- Links a robot's shoulder-pitch servo to the fork that holds the next servo of the arm.
- Datum: the 8 mm shoulder on the servo's output, z outward. Above it stands a spline of 25 teeth, 6.0 mm over the tips, 5.4 at the roots and 3.0 long, with a 2.6 mm tapping screw whose flange is 7 mm across.
- The fork has two cheeks, 14 mm wide at the foot. Their sockets face each other at z 6.3, with floors at x ±14. A socket is 1.8 mm deep, 10.1 mm wide and 2.8 mm high at its floor, and opens by 15° on each flank.
- Through each floor come two 2 mm tapping screws, at y ±2.8, and reach 5.5 mm in; the last 1.6 mm is their point.
- Loads: 0.98 N m about the spline, with no backlash; about 0.15 N m of bending from the outstretched arm; up to 0.98 N m about x from the next servo, through one cheek, when the arm is blocked.
- 4,000 a year.

Spline, wedges and screw pilots in one piece suit a moulding. Glass-filled nylon has the strength for the teeth and takes tapping screws.

The body is a bar 14 mm wide and 5 mm thick, with an 11 mm hub that reaches 3.8 mm down to the output. The spline socket is 0.02 mm tight, so it has no backlash. It is 3.2 mm long on a 3.0 mm spline, and the screw therefore clamps the hub against the output's shoulder. The screw's head sinks into a 7.8 mm well from above.

Each end of the bar is a wedge, 2 mm long and 9.9 mm wide. Its tip meets the socket's floor, and 0.2 mm stays open at the shoulders, so the tip always seats. The flanks carry the next servo's torque, which twists one wedge in its socket: 0.98 N m on a lever of 6.6 mm is 150 N a flank, and 33 MPa at its outer end, where the nylon bears about 100. At the output the same torque tips the hub over the shoulder's edge, 4 mm off the axis, and pulls the 2.6 mm screw with 245 N, a mean of 18 MPa under its flange.

The torque about the spline pushes the cheeks sideways, where the wedges have 0.1 mm of play on each side: 0.98 N m over 28 mm is 35 N at each end. At a friction of 0.2 the tips hold this if each cheek screw pulls with 88 N, which is 6 MPa of shear in the nylon round its thread.

The pilots are 1.7 mm and 6.2 mm deep. Their first 1.5 mm is opened to 2.1 mm, so that the screws do not split the thin tip; 4 mm of the screw is left in the pilot, 2.4 mm of it full thread and the rest its point. The mould parts in the bar's middle plane, with a slide for each end.

The model, in CadQuery:

```python
"""Shoulder base. The origin lies in the middle of the bar, 6.3 mm above the output's shoulder."""

from math import cos, radians, sin, tan
import cadquery as cq

LEAD_IN = 0.4
DRAFT = 1.0
SPLINE_D, SPLINE_ROOT, SPLINE_TEETH, SPLINE_L = 6.0, 5.4, 25, 3.0
SPLINE_GRIP = 0.02  # a hub is so much tighter than the spline: it is pushed on by thumb, and has no backlash
HUB_L = SPLINE_L + 0.2
SEAT_D = 7.6
HUB_D = 11.0
BASE_T = 5.0
BASE_W = 14.0
BASE_HALF = 14.0
NOSE_L, NOSE_W, NOSE_T, NOSE_FLANK = 2.0, 9.9, 2.8, 15.0  # a wedge whose tip bears the cheek screws' pull, and whose flanks fit their socket and carry the next servo's torque
CHEEK_SCREW_Y, CHEEK_PILOT_L = 2.8, 6.2
BASE_PILOT, NOSE_BORE_D, NOSE_BORE_L = 1.7, 2.1, 1.5  # the screws pass free through the nose's thin tip, so that they do not split it
BASE_POCKET = (13.2, 10.6, 1.5)
SHOULDER_HUB = 3.8


def both_sides(*corners):
    """The corners, and then their mirror images about x = 0."""
    return [*corners, *[(-x, y) for x, y in reversed(corners)]]


def spline(teeth, grip=0.0):
    """The serration of a servo output."""
    radii = ((SPLINE_D - grip) / 2, (SPLINE_ROOT - grip) / 2)
    return [(radii[k % 2] * cos(radians(180 * k / teeth)), radii[k % 2] * sin(radians(180 * k / teeth))) for k in range(2 * teeth)]


def spline_socket(z, teeth=SPLINE_TEETH):
    """A hub's serration upward from z, with its lead-in."""
    socket = cq.Workplane("XY", origin=(0, 0, z)).polyline(spline(teeth, SPLINE_GRIP)).close().extrude(HUB_L)
    lead_in = cq.Solid.makeCone(SPLINE_D / 2 + LEAD_IN / 2, SPLINE_ROOT / 2 - 0.1, LEAD_IN, pnt=cq.Vector(0, 0, z))
    return socket.union(cq.Workplane(obj=lead_in))


def wedge():
    """A nose's section across its thickness, as (from the middle, along the bar)."""
    slope = tan(radians(NOSE_FLANK))
    return both_sides((NOSE_T / 2 + NOSE_L * slope, BASE_HALF - NOSE_L), (NOSE_T / 2, BASE_HALF))


def base_bar():
    """A bar along x whose ends take two cheeks."""
    half = cq.Workplane("XY").rect(2 * (BASE_HALF - NOSE_L), BASE_W).extrude(BASE_T / 2, taper=DRAFT)
    noses = (
        cq.Workplane("XZ")
        .polyline(both_sides(*[(x, z) for z, x in wedge()]))
        .close()
        .extrude(NOSE_W / 2, both=True)
        .edges("|Z")
        .chamfer(LEAD_IN)
    )
    return half.union(half.mirror("XY")).union(noses)


def base_pilots():
    """The four pilot holes of such a bar, each with its relief bore."""
    screws = [(-CHEEK_SCREW_Y, 0), (CHEEK_SCREW_Y, 0)]
    end = cq.Workplane("YZ", origin=(BASE_HALF, 0, 0))
    pilots = end.pushPoints(screws).circle(BASE_PILOT / 2).extrude(-CHEEK_PILOT_L)
    bores = end.pushPoints(screws).circle(NOSE_BORE_D / 2).extrude(-NOSE_BORE_L)
    holes = pilots.union(bores)
    return holes.union(holes.mirror("YZ"))


hub = -BASE_T / 2 - SHOULDER_HUB
top = cq.Workplane("XY", origin=(0, 0, BASE_T / 2))

boss = cq.Workplane("XY", origin=(0, 0, -BASE_T / 2)).circle(HUB_D / 2).extrude(-SHOULDER_HUB, taper=DRAFT)
seat = top.circle(SEAT_D / 2 + 0.1).extrude(-(BASE_T / 2 - hub - HUB_L), taper=DRAFT)
pocket = (
    top.placeSketch(cq.Sketch().rect(*BASE_POCKET[:2]).vertices().fillet(2))
    .extrude(-BASE_POCKET[2], taper=DRAFT)
)

result = (
    base_bar()
    .cut(base_pilots())
    .union(boss)
    .cut(seat)
    .cut(pocket)
    .cut(spline_socket(hub))
)
```
